Silicon oxide and nitride films are made here by sputtering silicon off a solid target with 1 kW of RF power. The plasma streams along an axis, and the target surrounds it. It is bonded into a water-cooled copper ring of 141.2 mm bore and 40 mm height. The shield on the plasma's inlet side has a 120 mm mouth and stands 2 to 6 mm from the copper ring's end; the target must stay behind that mouth and not reach past the copper's ends. Whatever it is made of ends up in the film. It works in vacuum and is a wearing part; each new machine takes one, so ten a year before spares.

The film must hold silicon and nothing else from the target, so the ring is crystal silicon in one piece, with no joints to show metal or bond to the plasma.

- **Outside: 141 mm.** This leaves 0.1 mm all round for the bond in the 141.2 mm copper bore.
- **Bore: 125 mm.** The surface lies 2.5 mm behind the shield's 120 mm mouth, and 8 mm of wall is there to wear.
- **Height: 40 mm.** Flush with the copper at both ends.

Heat leaves through the bonded face, π × 14.1 × 4 = 177 cm². At 1 kW that is 5.6 W/cm², and across 8 mm of silicon it costs only about 4 K.

Silicon is too brittle to turn. The ring is cored from an ingot and diamond-ground, which is why it is a plain ring with no holes, steps or threads: the bond alone holds it.

CAD program (CadQuery, mm):

```python
"""Target."""

import cadquery as cq

TARGET_BORE = 125
TARGET_D = 141
TARGET_H = 40

result = (
    cq.Workplane("XY")
    .circle(TARGET_D / 2)
    .circle(TARGET_BORE / 2)
    .extrude(TARGET_H)
)
```
